- Switches a box under an overhead busway, worked from the floor by hook stick. The stick pulls away from the duct for ON and for OFF, in 25 mm eyes.
- Datum: the shaft's axis, handle at OFF; x towards the line end, y towards the duct. ON is 100 degrees on, turning from x towards y.
- Shaft: 16 mm with two flats 10 mm apart, set at 45 degrees. The handle's near face is 16.2 mm from the box.
- A fixed lug has a 10 mm padlock hole at -8, -50; the handle locks there at OFF only.
- A clamp screw's 12 mm head at -7, 59 must be reachable at OFF and covered at ON.
- In any position, stay within 151 mm of the shaft on the side away from the duct.
- Coming from ON, resistance starts after 10 degrees, at 4.7 Nm. Pull at most 130 N; people heave with 200.
- 1,500 a year.

Both strokes are pulls in the same direction, so the handle is a rocker with an eye on each side of the shaft.

**Eyes.** Each is a 44 mm ring round a 25 mm hole. The ON eye is 106 mm from the shaft. At ON it reaches 105 + 22 = 127 mm out, inside the 151. The OFF eye is at 76 mm. Where resistance starts its lever is only 44 mm, so the pull is 4.7 / 0.044 = 107 N, the hardest of the cycle. A third eye lies at 71, 33.

**Plate as a guard.** At OFF its edge ends at y = 52, 1 mm short of the clamp screw's head. At ON the solid part between the OFF eye and the third eye lies over the screw, so a straight screwdriver can't get in.

**Padlock.** A 22 mm tongue carries a 10 mm hole that meets the lug's at OFF.

**Material.** 4 mm S355, laser-cut and painted. A 200 N heave is 21 Nm, which presses the shaft's flats with about 220 MPa at their ends; mild steel would have little left.

The model, in CadQuery:

```python
"""Handle. The hook stick pulls the ON or OFF eye away from the duct. At ON the plate covers the clamp screw."""

import cadquery as cq

JOURNAL = 16
FLATS = 10
FLATS_ANGLE = 45  # of the shaft's flats at OFF; cam_hole is the handle's hole that fits them
RUN, PLAY = 0.1, 0.2  # play of a turned fit, and of a cut hole
HANDLE_T = 4
EYE_D = 44
EYE_HOLE = 25
ON_EYE, RISER_EYE, OFF_EYE = (-101, 33), (71, 33), (62, -44)
PADLOCK_AT, PADLOCK_D, PADLOCK_W = (-8, -50), 10, 22


def double_d(d, flats, height):
    return (
        cq.Workplane("XY")
        .circle(d / 2)
        .extrude(height)
        .intersect(cq.Workplane("XY").rect(2 * d, flats).extrude(height))
    )


left, right, end = PADLOCK_AT[0] - PADLOCK_W / 2, PADLOCK_AT[0] + PADLOCK_W / 2, PADLOCK_AT[1] - PADLOCK_W / 2
eyes = cq.Workplane("XY").pushPoints([ON_EYE, RISER_EYE, OFF_EYE]).circle(EYE_D / 2).extrude(HANDLE_T)
cam_hole = double_d(JOURNAL + RUN, FLATS + PLAY, HANDLE_T).rotate((0, 0, 0), (0, 0, 1), FLATS_ANGLE)

handle = (
    cq.Workplane("XY")
    .polyline([(-59, 52), (-71, 35), (-101, 35), (-109, 14), (left, -20), (left, end), (right, end), (right, -24),
               OFF_EYE, (82, -48), (84, 22), (71, 35), (41, 35), (29, 52)])
    .close()
    .extrude(HANDLE_T)
    .edges("|Z")
    .fillet(6)
    .union(eyes)
    .cut(cam_hole)
    .faces(">Z")
    .workplane(origin=(0, 0, 0))
    .pushPoints([ON_EYE, RISER_EYE, OFF_EYE])
    .hole(EYE_HOLE)
    .faces(">Z")
    .workplane(origin=(0, 0, 0))
    .pushPoints([PADLOCK_AT])
    .hole(PADLOCK_D)
)

result = handle
```
